- Hangs a pneumatic tilt cylinder from its upper pin on a vacuum lifter that one person steers by hand, so weight counts.
- Datum: the pin's axis; z along the cylinder.
- Pin 20, in a bought bush 23 outside and 30 long. The cylinder swings 5°.
- Two lugs, 33 apart, rounded to a radius of 22 about the pin. A plate stands 26 behind the pin; its lower edge is 15 higher than the pin.
- Cylinder: ISO 15552, size 80. Its rear face is 95 square at z = -49, with a spigot 45 diameter and 4 high, and four M10 threads on a 72 square.
- Forces: 3.0 kN thrust at 6 bar, 3.8 kN at proof, 2.7 kN pull on the return.
- 600 a year. Slurry and water reach it.

A standard eye for this bore has a wider tongue and a thinner pin, so this one is made: milled from 6061-T6 and powder coated. The bush's bore, the recess and the face on the cylinder are masked: a coat of only 0.06 would close the recess to 44.98, too tight for the spigot. The forces are small enough for aluminium; 3.8 kN on the 20 x 30 bush is 6.3 N/mm².

The tongue is 32 wide, 0.5 clear of each lug, and rounded to R20, which leaves 10 mm to the lower edge of the plate behind the pin. Its flanks spread by 15° each and run into the base through 12 mm radii.

The base is 95 square and 14 thick. Its upper face lies 35 from the pin, 13 beyond the lugs' round, so the cylinder swings freely. Counterbores 8 deep leave 6 mm under the M10 heads.

A recess of 45.1 x 4.5 centres the eye on the spigot and lets the faces meet. Above it 9.5 mm remain. On the return stroke half of 2.7 kN acts 20 mm out from the tongue: 27 Nm, or 19 N/mm² if the whole base were that thin.

The part in FreeCAD (millimetres):

```python
"""Cylinder eye."""

import FreeCAD as App
import Part
from FreeCAD import Vector
from math import cos, radians, sin, tan

RIGHT = Vector(1, 0, 0)
UP = Vector(0, 0, 1)
SIDES = (-1, 1)
CLEAR = {3: 3.4, 4: 4.5, 5: 5.5, 6: 6.6, 8: 9, 10: 11}
CAP = 95
TIE_SQUARE = 72
SPIGOT_D = 45
EYE_W, EYE_DROP, EYE_PLATE, EYE_R, EYE_FLANK, EYE_ROOT_R = 32, 35, 14, 20, 15, 12
EYE_BUSH, EYE_RECESS, EYE_COUNTERBORE = (23, 30), (SPIGOT_D + 0.1, 4.5), (17, 8)  # diameter and depth
REAR_FACE = EYE_DROP + EYE_PLATE


def corners(pitch, centre=(0, 0)):
    return [(centre[0] + a * pitch[0] / 2, centre[1] + b * pitch[1] / 2) for a in SIDES for b in SIDES]


def boss(at, way, diameter, length):
    return Part.makeCylinder(diameter / 2, length, Vector(*at), way)


TIE_RODS = corners((TIE_SQUARE, TIE_SQUARE))


def eye_section():
    """The tongue above its plate, seen along the pin."""
    lean = radians(EYE_FLANK)
    half = (radians(90) + lean) / 2
    root = EYE_R / cos(lean) + EYE_DROP * tan(lean)
    foot = root + EYE_ROOT_R / tan(half)  # where the root radius meets the plate

    def point(y, z):
        return Vector(-EYE_W / 2, y, z)

    def on_root(side, angle):
        return point(side * (foot - EYE_ROOT_R * cos(angle)), -EYE_DROP + EYE_ROOT_R * (1 - sin(angle)))

    right_foot, left_foot = point(foot, -EYE_DROP), point(-foot, -EYE_DROP)
    right_root, left_root = on_root(1, lean), on_root(-1, lean)
    right_top = point(EYE_R * cos(lean), EYE_R * sin(lean))
    left_top = point(-EYE_R * cos(lean), EYE_R * sin(lean))
    edges = [
        Part.LineSegment(left_foot, right_foot).toShape(),
        Part.Arc(right_foot, on_root(1, half), right_root).toShape(),
        Part.LineSegment(right_root, right_top).toShape(),
        Part.Arc(right_top, point(0, EYE_R), left_top).toShape(),
        Part.LineSegment(left_top, left_root).toShape(),
        Part.Arc(left_root, on_root(-1, half), left_foot).toShape(),
    ]
    return Part.Face(Part.Wire(edges))


def make_cylinder_eye():
    """Has the mounting face of ISO 15552 size 80, and a narrower tongue and thicker pin than the catalogue eye. The origin is on the pin."""
    plate = Part.makeBox(CAP, CAP, EYE_PLATE, Vector(-CAP / 2, -CAP / 2, -REAR_FACE))
    upright = [e for e in plate.Edges if e.BoundBox.ZLength > EYE_PLATE / 2]
    plate = plate.makeFillet(3, upright)
    tongue = eye_section().extrude(RIGHT * EYE_W)
    part = plate.fuse(tongue).removeSplitter()

    holes = [
        boss((-EYE_W / 2, 0, 0), RIGHT, EYE_BUSH[0], EYE_W),
        boss((0, 0, -REAR_FACE), UP, *EYE_RECESS),
    ]
    for x, y in TIE_RODS:
        holes.append(boss((x, y, -REAR_FACE), UP, CLEAR[10], EYE_PLATE))
        holes.append(boss((x, y, -EYE_DROP - EYE_COUNTERBORE[1]), UP, *EYE_COUNTERBORE))
    for hole in holes:
        part = part.cut(hole)
    return part.removeSplitter()


result = make_cylinder_eye()
Part.show(result)
```
